Design the rotating flange at the end of a welding robot, to which customers bolt their torch. Datum is its front end; distances run rearward.

Torch mounts need a 62 h6 spigot 5 mm high, a 50 mm through hole, eight M4 threads 8 mm deep on a 56 mm circle, and a 4 H7 pin hole 6 mm deep, 22.5° from a thread. The bearing's inner ring has a 70 mm bore and spans 21 to 34 mm; its outer ring begins at 84.7 mm diameter. A lip seal for an 85 mm shaft sits from 7 to 15 mm. A gear closes against the ring's rear face at 34 mm: its 54.04 mm spigot enters 2 mm and is pressed in, and eight M3 screws on a 62 mm circle draw it up.

The tool weighs 6 kg; peak torque is 16 N m at 105 rpm. Spatter and dust reach the front. 1,500 a year.

The torch pattern decides the material. M4 threads on a 56 mm circle between a 50 mm hole and a 62 mm spigot leave 1 mm of wall on each side, and the seal's lip needs a hard track. So the flange is 42CrMo4, turned, with a phosphate finish. Quenched and tempered, this steel reaches only about 30 HRC, and a lip that meets dust wants 45 or more. The track is therefore induction-hardened to 50-55 HRC before its finishing cut, and masked from the phosphate. Bearing seat, seal track and bores are cut in one chucking so that they run true; the tool face follows in soft jaws, and the holes on the mill.

The bearing seat is 70 mm across. A 78 mm shoulder, 2 mm thick, bears on the inner ring only. The body then widens to 85 mm for the seal, and those 2 mm keep it off the bearing's fixed outer ring. The track runs from 6 to 19 mm, past both ends of the seal.

At the rear the flange stops at 33.8 mm, 0.2 mm short of the bearing's face, so the gear's screws clamp the inner ring and not the flange. A 54 mm bore there takes the gear's spigot.

CAD program (CadQuery, mm):

```python
"""Tool flange. z runs forward from the wrist centre, so the front end, the brief's datum, is at z = 100."""

import math
import cadquery as cq

FLANGE = 100  # wrist centre to the tool face
PITCH = {3: 0.5, 4: 0.7}
DRILL_POINT = 140

J6_BEARING_Z = 66
J6_SEAL = (85, 105, 8)
GEAR_LEVEL = J6_BEARING_Z + 0.2
GEAR_PCD, GEAR_LENGTH, GEAR_GRIP = 62, 16, 10.2
TOOL_BORE, TOOL_SPIGOT, TOOL_PCD = 50, 62, 56
TOOL_FLANGE = [  # (diameter, level)
    (54, GEAR_LEVEL),
    (69, GEAR_LEVEL),
    (70, 66.7),
    (70, 79),
    (78, 79),
    (78, 81),
    (J6_SEAL[0], 81),
    (J6_SEAL[0], 94),
    (83, FLANGE - 5),
    (TOOL_SPIGOT - 0.01, FLANGE - 5),
    (TOOL_SPIGOT - 0.01, FLANGE - 0.3),
    (TOOL_SPIGOT - 0.6, FLANGE),
    (TOOL_BORE, FLANGE),
    (TOOL_BORE, 68.5),
    (54, 68.5),
]


def turned(profile):
    """Revolves (diameter, level) about Z."""
    return (
        cq.Workplane("XZ")
        .polyline([(d / 2, z) for d, z in profile])
        .close()
        .revolve(360, (0, 0), (0, 1))
    )


def drilled(level, way, d, depth, drill, full):
    """A hole of d to depth, over a drill to its full depth; way is the side it opens to, 1 or -1 along Z."""
    tip = drill / 2 / math.tan(math.radians(DRILL_POINT / 2))
    steps = [(0, 0), (d, 0), (d, depth), (drill, depth), (drill, full), (0, full + tip)]
    return turned([(across, level - way * down) for across, down in steps]).val()


def tapped(level, way, m, depth):
    drill = round(m - PITCH[m] + 0.001, 1)
    return drilled(level, way, m, depth, drill, depth + 2 * PITCH[m])


tool_tap = tapped(FLANGE, 1, 4, 8)
tool_dowel = drilled(FLANGE, 1, 4, 6, 3.8, 7)
gear_tap = tapped(GEAR_LEVEL, -1, 3, GEAR_LENGTH - GEAR_GRIP + 2 * PITCH[3])

tool_holes = (
    cq.Workplane("XY")
    .polarArray(TOOL_PCD / 2, 22.5, 360, 8)
    .eachpoint(lambda loc: tool_tap.moved(loc), True)
)
gear_holes = (
    cq.Workplane("XY")
    .polarArray(GEAR_PCD / 2, 22.5, 360, 8)
    .eachpoint(lambda loc: gear_tap.moved(loc), True)
)

result = (
    turned(TOOL_FLANGE)
    .cut(tool_holes)
    .cut(cq.Workplane(obj=tool_dowel).translate((0, TOOL_PCD / 2, 0)))
    .cut(gear_holes)
)
```
